- Datum: the rear face of a fixed gear ring, 85 mm across and 10 mm thick. It has sixteen 4.5 mm holes on a 75 mm circle, with M4 threads in the housing behind them.
- On that face lies a 0.5 mm retaining ring, which shuts in a 50 × 65 × 7 mm bearing from 0.5 to 7.5 mm.
- The part holds this bearing and a motor stator, both concentric with the gear ring. It also clamps the ring, which passes 200 N·m to the housing.
- Stator: 85 mm across, stack from 15 to 38 mm, its length varying a little. The windings stand out 5.5 mm at each end and are 80.6 mm across. It must come out for service.
- A brake plate seats at 44.5 mm. It is centred by an 86 mm pilot, 1.5 mm long, and held by six M3 screws on a 93 mm circle. They stand in three evenly spaced pairs, the two screws of a pair 48° apart, and one pair straddles a hole of the gear ring.
- Room: a housing cavity 108 mm across. The stator's heat must get out.
- 1,500 a year.

Everything here hangs on one axis, so a turned part suits: 6061 aluminium, 101 mm across and 46.5 mm long, which also leads heat away. Its front recess reaches 2 mm over the gear ring and centres on it.

The bearing sits in a 65.03 mm bore for retaining compound, against a 1 mm lip. The stator slides into 85.05 mm and stops on a narrow shoulder that clears its winding. An M86 × 1 thread behind it takes a ring nut. The thread starts 1 mm before the stack's nominal end, so a short stack is clamped too.

Sixteen M4 screws go through to the housing. At about 5 kN each they hold 16 × 5000 × 0.15 × 0.0375 = 450 N·m by friction, against 200. Their heads lie sunk under the winding, so the stator comes out first. The end face is machined as the brake plate's seat, which keeps that plate's position independent of the stack.

The model, in FreeCAD:

```python
"""Large motor carrier. The stator slides in with thermal paste, and comes out again to free the screws under it. The brake plate seats on the end face.
The brief's datum, the gear ring's rear face, lies at z = -10.8, and z runs toward the brake plate."""

import math
import FreeCAD as App
import Part
from FreeCAD import Vector

GAP = 1  # turning gap between two links
LEAD_IN = 0.5
PLATE_T = 5
STATOR_PITCH, STATOR_TAKE_UP = 1, 1  # the stator's nut: its pitch, and how far its thread runs on past the stack's end
RETAINER_T = 0.5


class JointSize:
    """One size of joint: its named sizes, and the levels along z that follow from them."""

    def __init__(self, seam, post_angle, roller, cover_t, nut_t, cup_l, spline_d, spline_w, spline_pcd, spline_screws, ball,
                 stator, stack, winding, stator_rim, carrier_d, plate_pcd, plate_screw):
        self.post_angle = post_angle
        self.spline_d, self.spline_pcd, self.spline_screws = spline_d, spline_pcd, spline_screws
        self.ball, self.stator, self.stator_rim = ball, stator, stator_rim
        self.carrier_d, self.plate_pcd, self.plate_screw = carrier_d, plate_pcd, plate_screw
        self.z_face = GAP - seam
        self.z_roller = self.z_face + LEAD_IN + cover_t
        self.z_seat = self.z_roller + roller[2]
        self.z_cup = self.z_seat + nut_t
        self.z_spline = self.z_cup + cup_l
        self.z_carrier = self.z_spline + spline_w
        self.z_ball = self.z_carrier + RETAINER_T
        self.z_shaft = self.z_ball + ball[2]
        self.z_floor = self.z_shaft + 1
        self.z_stack = self.z_floor + 1 + winding
        self.z_nut = self.z_stack + stack
        self.z_plate = self.z_nut + winding + 1
        self.stator_nut = (stator[1] - 2 * stator_rim + 1, stator[1] + STATOR_PITCH, winding - 1)  # bore, thread, height


LARGE = JointSize(
    seam=68.5, post_angle=90,
    roller=(60, 90, 13), cover_t=7, nut_t=4.2,
    cup_l=22,
    spline_d=85, spline_w=10, spline_pcd=75, spline_screws=(16, 4, 25), ball=(50, 65, 7),
    stator=(63, 85), stack=23, winding=5.5, stator_rim=2.2,
    carrier_d=101,
    plate_pcd=93, plate_screw=(3, 12))
PITCH = {2: 0.4, 2.5: 0.45, 3: 0.5, 4: 0.7, 5: 0.8, 6: 1, 8: 1.25}
CLEAR = {2: 2.4, 2.5: 2.9, 3: 3.4, 4: 4.5, 5: 5.5, 6: 6.6, 8: 9}
CAP_HEAD = {2: 3.8, 2.5: 4.5, 3: 5.5, 4: 7, 5: 8.5, 6: 10}


def outline(*corners):
    """A face through corners (u, v); a third number chamfers that corner."""
    points = []
    for before, corner, after in zip(corners[-1:] + corners[:-1], corners, corners[1:] + corners[:1]):
        at = Vector(corner[0], 0, corner[1])
        if len(corner) > 2:
            for to in (before, after):
                along = Vector(to[0], 0, to[1]) - at
                along.normalize()
                points.append(at + along * corner[2])
        else:
            points.append(at)
    return Part.Face(Part.makePolygon(points + points[:1]))


def axial(pcd, z, count, start=0):
    """Places on a bolt circle."""
    angles = [math.radians(start + 360 * k / count) for k in range(count)]
    return [Vector(pcd / 2 * math.cos(a), pcd / 2 * math.sin(a), z) for a in angles]


def holes(places, d, depth):
    """A pattern of like holes. Each goes down from its place."""
    return [Part.makeCylinder(d / 2, depth, p - Vector(0, 0, depth)) for p in places]


def tapped(places, size, depth):
    pitch = PITCH[size]
    return holes(places, size, depth) + holes(places, size - pitch, depth + 2 * pitch)


def plate_screws(s, z):
    """Three evenly spaced pairs, each screw 24 degrees from its pair's middle."""
    return [p for side in (1, -1) for p in axial(s.plate_pcd, z, 3, s.post_angle + 24 * side)]


def carrier_holes(s):
    count, size, _ = s.spline_screws
    places = axial(s.spline_pcd, s.z_stack, count)
    return (holes(places, CLEAR[size], s.z_stack - s.z_carrier)
            + holes(places, CAP_HEAD[size] + 0.3, s.z_stack - s.z_floor + size + 1)
            + tapped(plate_screws(s, s.z_plate), s.plate_screw[0], s.plate_screw[1] - PLATE_T + 1))


def carrier_blank(s):
    """The motor carrier as turned, with the bore for the stator's nut; over the thread it centres the brake plate."""
    r, low, top, seat, mouth = s.carrier_d / 2, s.z_carrier - 2, s.z_plate, s.stator[1] / 2 + 0.025, s.stator_nut[1] / 2
    shoulder, ball = s.stator[1] / 2 - s.stator_rim + 1.1, s.ball[1] / 2 + 0.015
    thread_end = s.z_nut - STATOR_TAKE_UP
    profile = outline((s.spline_d / 2, low, LEAD_IN), (r, low, LEAD_IN), (r, top, 0.3), (mouth, top, 0.3), (mouth, thread_end), (seat, thread_end),
                      (seat, s.z_stack), (shoulder, s.z_stack), (shoulder, s.z_floor), (ball - 1.5, s.z_floor), (ball - 1.5, s.z_shaft), (ball, s.z_shaft),
                      (ball, s.z_ball, 0.3), (s.spline_d / 2, s.z_ball))
    return profile.revolve(Vector(0, 0, 0), Vector(0, 0, 1), 360)


s = LARGE

carrier = carrier_blank(s).cut(carrier_holes(s)).removeSplitter()

result = carrier
Part.show(result)
```
